- 400 a year are needed, two per aircraft.
- The piece is the rear upright web inside one half of a model aircraft's hollow wing. It keeps the two skins apart and carries shear between them.
- Datum: the web's inner end, on the lower skin's upper face; u runs outwards along the web.
- The lower skin is flat and 5 mm thick. It has two slots for location, 24.2 x 5.2 mm, centred at u = 70 and u = 260.
- The upper skin's underside is 14.05 mm above the lower skin at u = 0 and falls evenly to 9.75 mm at u = 320.
- The opposite wing half begins at u = 0. The rounded tip begins at about u = 330.
- Wing load is 20 N upwards near u = 160, shared equally with a second web further forward.

This web's share is 10 N. At u = 160 it is 11.8 mm high, so 5 mm board sees 10/(11.8 x 5) = 0.17 MPa of shear on average. Foam board suits that at very little mass: its papers take most of the shear, and the core keeps them from buckling.

It is one flat laser-cut strip, 320 mm long, which ends short of the rounded tip. Its height tapers from 13.95 to 9.65 mm, leaving 0.1 mm for glue under the upper skin.

Two tabs, 24 mm long and 5 mm deep, drop into the lower skin's slots and end flush with the underside. They fix both position and angle while the glue sets. The web is symmetrical through its thickness, so the same piece turned round fits the other wing half.

The part in FreeCAD (millimetres):

```python
"""Rear spar."""

from math import atan2, degrees, radians, tan
import FreeCAD as App
import Part
from FreeCAD import Vector

BOARD = 5  # foam core between two kraft papers
GLUE = 0.1  # glue line, and play of a tab in its slot
HALF_SPAN = 380
WING_Z = 12  # flat underside
LEADING_EDGE = (-0.5, 5)
CREASES = ((24, 17), (44.5, 37), (89, 63))
TRAILING_EDGE = (207, 136.5)
NOSE_CORNER_Z = 24  # where the front facet, drawn on, meets the leading edge
FACET_SLOPES = (22, 6, 0, -8)
REAR_SPAR_AHEAD = 3  # of the last crease
SPAR_L = 320
SPAR_TABS = (70, 260)  # in slots of the lower skin
TAB_L = 24
WING_FLOOR = WING_Z + BOARD


def swept(line, x):
    """The y of a spanwise line at station x."""
    return line[0] + (line[1] - line[0]) * x / HALF_SPAN


def sweep_angle(line):
    return degrees(atan2(line[1] - line[0], HALF_SPAN))


def wing_corners(x):
    """The upper surface at station x, from the nose corner over the creases to the trailing edge."""
    corners = [Vector(x, swept(LEADING_EDGE, x), NOSE_CORNER_Z)]
    for line, slope in zip((*CREASES, TRAILING_EDGE), FACET_SLOPES):
        y = swept(line, x)
        corners.append(Vector(x, y, corners[-1].z + (y - corners[-1].y) * tan(radians(slope))))
    return corners


ROOT, TIP = wing_corners(0), wing_corners(HALF_SPAN)
FACETS = [(a, (b - a).cross(c - a)) for a, b, c in zip(ROOT, TIP, ROOT[1:])]


def height_on(facet, x, y):
    origin, normal = facet
    return origin.z - (normal.x * (x - origin.x) + normal.y * (y - origin.y)) / normal.z


def wing_top(x, y):
    return min(height_on(facet, x, y) for facet in FACETS)


REAR_SPAR_PLANE = App.Placement(
    Vector(0.2, CREASES[2][0] - REAR_SPAR_AHEAD, WING_FLOOR),
    App.Rotation(Vector(0, 0, 1), sweep_angle(CREASES[2])) * App.Rotation(Vector(1, 0, 0), 90),
)


def spar_profile(plane):
    """A web that stands in its slots in the lower skin and carries the flat facet."""
    ends = [plane.multVec(Vector(u, 0, BOARD / 2)) for u in (0, SPAR_L)]
    root, tip = [wing_top(end.x, end.y) - BOARD - WING_FLOOR - GLUE for end in ends]
    corners = [(0, 0)]
    for u in SPAR_TABS:
        start, end = u - TAB_L / 2, u + TAB_L / 2
        corners += [(start, 0), (start, -BOARD), (end, -BOARD), (end, 0)]
    corners += [(SPAR_L, 0), (SPAR_L, tip), (0, root), (0, 0)]
    return Part.Face(Part.makePolygon([Vector(u, v, -BOARD / 2) for u, v in corners]))


result = spar_profile(REAR_SPAR_PLANE).extrude(Vector(0, 0, BOARD))
Part.show(result)
```
